Each of four utility gas lines on a clean-room wall needs a carrier on which it is built at the bench, then hung by two M10 bolts, 600 mm apart, on two 41 mm wide rails whose faces stand 41 mm off the wall. Measured from the midpoint between the bolts, two tube supports sit 267 mm above and below, each held from behind by two M4 screws 22 mm apart; a regulator bracket takes four M4 screws, driven from the front, 29 and 99 mm below and 17 mm either side; above the middle goes a 44 x 88 mm label. The supports hold the tube's axis 35 mm over the carrier's face and 91 mm off the wall, lines stand 115 mm apart, a careless hand may push a valve toward the wall with 120 N, the front is wiped clean, and 800 carriers are needed a year.

The tube must run 91 mm off the wall, so the face stands 91 - 35 - 41 = 15 mm in front of the rails. One piece of 2 mm 304 sheet does this: its ends step back into 40 mm feet that lie on the rails, each with an 11 mm bolt hole. Laser cutting and folding need no press tools, and polishing suits the wiping.

The long sides fold back 14 mm and carry the push: 120 N at mid-span gives 120 x 600 / 4 = 18,000 N mm, or 84 MPa on 214 mm³. Flat sheet 80 mm wide has 53 mm³ and would see 340 MPa, beyond the yield of annealed 304.

The width of 80 mm leaves 35 mm between neighbours. The bracket's four holes are 5.4 mm, for pressed-in M4 nuts, because 2 mm of sheet holds under three turns of thread and nobody can reach a loose nut behind a hung tray.

CAD program (CadQuery, mm):

```python
"""Tray A."""

import cadquery as cq

RAIL_Z = (120, 720)
SHEET_T = 2
SHEET_R = 2
TRAY_W, TRAY_L, TRAY_PAN, TRAY_H, TRAY_FLANGE = 80, 640, 560, 15, 14
TRAY_Z = sum(RAIL_Z) / 2
CLEAR = {4: 4.5, 10: 11}  # clearance holes by screw size
CLINCH_NUT = dict(shank=5.4)  # M4, behind the trays for the risers' screws
STANDOFF = dict(screws=22)
STANDOFF_LOW = 153
STANDOFF_TOP = 687
REGULATOR_Z = 356
REG_RISER = dict(screws=[(x, y) for x in (-35, 35) for y in (-17, 17)])


def riser_screws():
    """Where the risers' M4 screws stand on a tray."""
    return [(y, REGULATOR_Z - TRAY_Z + x) for x, y in REG_RISER["screws"]]


def standoff_holes():
    return [(side * STANDOFF["screws"] / 2, z - TRAY_Z) for z in (STANDOFF_LOW, STANDOFF_TOP) for side in (-1, 1)]


TRAY_FLAT = TRAY_W / 2 - SHEET_T - SHEET_R  # half the width between the side bends
TRAY_SIDE = TRAY_PAN / 2 - 4 * SHEET_T  # half the length of a side flange

t, r = SHEET_T, SHEET_R
outer = r + t  # outside radius of a bend

# hat section along the tray
part = (
    cq.Workplane("YZ")
    .moveTo(0, TRAY_H)
    .lineTo(TRAY_PAN / 2 - outer, TRAY_H)
    .tangentArcPoint((outer, -outer))
    .lineTo(TRAY_PAN / 2, t + r)
    .tangentArcPoint((r, -r))
    .lineTo(TRAY_L / 2, t)
    .lineTo(TRAY_L / 2, 0)
    .lineTo(TRAY_PAN / 2 + r, 0)
    .tangentArcPoint((-outer, outer))
    .lineTo(TRAY_PAN / 2 - t, TRAY_H - outer)
    .tangentArcPoint((-r, r))
    .lineTo(0, TRAY_H - t)
    .mirrorY()
    .extrude(TRAY_W / 2, both=True)
    .edges("|Z and (<Y or >Y)")
    .fillet(SHEET_R)
)

# bend reliefs at the ends of the side flanges
reliefs = (
    cq.Workplane("XY")
    .pushPoints([(-TRAY_W / 2, 0), (TRAY_W / 2, 0)])
    .box(TRAY_W - 2 * TRAY_FLAT + t, 2 * (TRAY_SIDE + t), TRAY_H, centered=(True, True, False))
)

# pan with its side flanges
sides = (
    cq.Workplane("XZ")
    .moveTo(0, TRAY_H)
    .lineTo(TRAY_FLAT, TRAY_H)
    .tangentArcPoint((outer, -outer))
    .lineTo(TRAY_W / 2, TRAY_H - TRAY_FLANGE)
    .lineTo(TRAY_W / 2 - t, TRAY_H - TRAY_FLANGE)
    .lineTo(TRAY_W / 2 - t, TRAY_H - outer)
    .tangentArcPoint((-r, r))
    .lineTo(0, TRAY_H - t)
    .mirrorY()
    .extrude(TRAY_SIDE, both=True)
)

part = part.cut(reliefs).union(sides)

result = (
    part.copyWorkplane(cq.Workplane("XY", origin=(0, 0, TRAY_H)))
    .pushPoints([(0, z - TRAY_Z) for z in RAIL_Z])
    .hole(CLEAR[10])
    .pushPoints(standoff_holes())
    .hole(CLEAR[4])
    .pushPoints(riser_screws())
    .hole(CLINCH_NUT["shank"])
)
```
